A motor has to be held in line with the worm shaft of a robot's gearbox, with its fluid grease kept in and the shaft coupling housed between them. The datum is the gearbox's end face, gasket included. Inside it, a 32 mm bore holds the worm's bearing, whose outer ring ends 3.5 mm deep and wants 0.2 mm of float. A circlip on the shaft stands 1.1 mm out from the bearing and sweeps a circle of 19 mm. The 12 mm shaft reaches 9.5 mm out and its 10 mm tail 20.5 mm. The coupling is 25 mm across and 22 mm long. The end face has four M5 threads at ±20 by ±13 mm. The motor is 86 mm across, with a 40 mm pilot 2 mm long, a shaft 13 mm proud, and two M5 tie bolts on a 73 mm circle. Motor and brake weigh 3.5 kg and give 2.6 N m. Yearly need: 20.

Every fit here is round and on one axis, so the piece is turned, from 6061-T6. The loads are small: 3.5 kg hung about 100 mm out is 3.4 N m.

A 31.96 mm spigot, 3.3 mm long, centres the flange in the bearing's own bore and stops 0.2 mm short of the ring, so it also keeps the bearing in. Next comes a 22 mm seat, 7 mm deep, for a lip seal on the 12 mm shaft. A 30 mm bore gives the coupling 2.5 mm all round, and a 40 mm recess takes the motor's pilot. The body is 35.5 mm long, which leaves 2 mm between the shaft tips.

The four screws to the gearbox sit in deep 9.5 mm counterbores, so their heads stay under the motor's face. Two M5 threads, 18 mm deep, take the tie bolts.

The part in CadQuery (millimetres):

```python
"""Motor flange."""

import math
import cadquery as cq

SIDES = (1, -1)  # left, right
PITCH = {2.5: 0.45, 3: 0.5, 4: 0.7, 5: 0.8, 6: 1, 8: 1.25, 10: 1.5, 12: 1.75}
TAP_DRILL = {2.5: 2.05, 3: 2.5, 4: 3.3, 5: 4.2, 6: 5, 8: 6.8, 10: 8.5}
CLEAR = {2.5: 2.9, 3: 3.4, 4: 4.5, 5: 5.5, 6: 6.6, 8: 9}
DRILL_POINT = 140


def tan(a):
    return math.tan(math.radians(a))


def steps(start, *rungs, edge=0.5, bore=False):
    """(radius, z) points of a stepped shaft or bore from (diameter, end) pairs, with its standing corners chamfered."""
    way, points, z = (-1 if bore else 1), [], start
    for k, (d, end) in enumerate(rungs):
        for at, inward, near in ((z, 1, k - 1), (end, -1, k + 1)):
            rise = way * (d - rungs[near][0]) / 2 if 0 <= near < len(rungs) else math.inf
            size = min(edge, rise / 2, (end - z) / 3)
            corner = [(d / 2 - way * size, at), (d / 2, at + inward * size)] if size > 0 else [(d / 2, at)]
            points += corner[::inward]
        z = end
    return points


def bores(start, *rungs, edge=0.5):
    return steps(start, *rungs, edge=edge, bore=True)


SINK_D = 9.5
CASE_END = 90
GASKET_T = 0.5
FLANGE_AT = CASE_END + GASKET_T
WORM_CLIP = 87
FLANGE_SCREWS = [(a * 13, b * 20) for a in SIDES for b in SIDES]
MOTOR_D = 86
MOTOR_AT = 126
MOTOR_PILOT = 40
TIE_R = 36.5
END_FLOAT = 0.2
SPIGOT = WORM_CLIP + END_FLOAT - FLANGE_AT
MOTOR_FLANGE = dict(
    outer=steps(SPIGOT, (31.96, 0), (MOTOR_D, MOTOR_AT - FLANGE_AT)),
    bore=bores(SPIGOT, (26, 0), (20, 2), (22, 9), (30, 32.5), (MOTOR_PILOT, MOTOR_AT - FLANGE_AT)),
)
FLANGE_SINK, TIE_TAP = 12, (5, 18)


def drill_depth(m, depth):
    return depth + 3 * PITCH[m]


def tapped(m, depth):
    """The room of a blind tapped hole, from z = 0 downward."""
    r, end = TAP_DRILL[m] / 2, drill_depth(m, depth)
    points = [(0, 0), (m / 2, 0), (m / 2, -depth), (r, -depth), (r, -end), (0, -end - r / tan(DRILL_POINT / 2))]
    return cq.Workplane("XZ").polyline(points).close().revolve(360, (0, 0, 0), (0, 1, 0))


def turned(outer, bore):
    """A turned blank about z."""
    return cq.Workplane("XZ").polyline(outer + bore[::-1]).close().revolve(360, (0, 0, 0), (0, 1, 0))


length = MOTOR_AT - FLANGE_AT
result = (
    turned(**MOTOR_FLANGE)
    .faces(">Z")
    .workplane(origin=(0, 0, length))
    .pushPoints([(z, y) for y, z in FLANGE_SCREWS])
    .cboreHole(CLEAR[5], SINK_D, length - FLANGE_SINK)
)
for s in SIDES:
    result = result.cut(tapped(*TIE_TAP).translate((s * TIE_R, 0, length)))
```
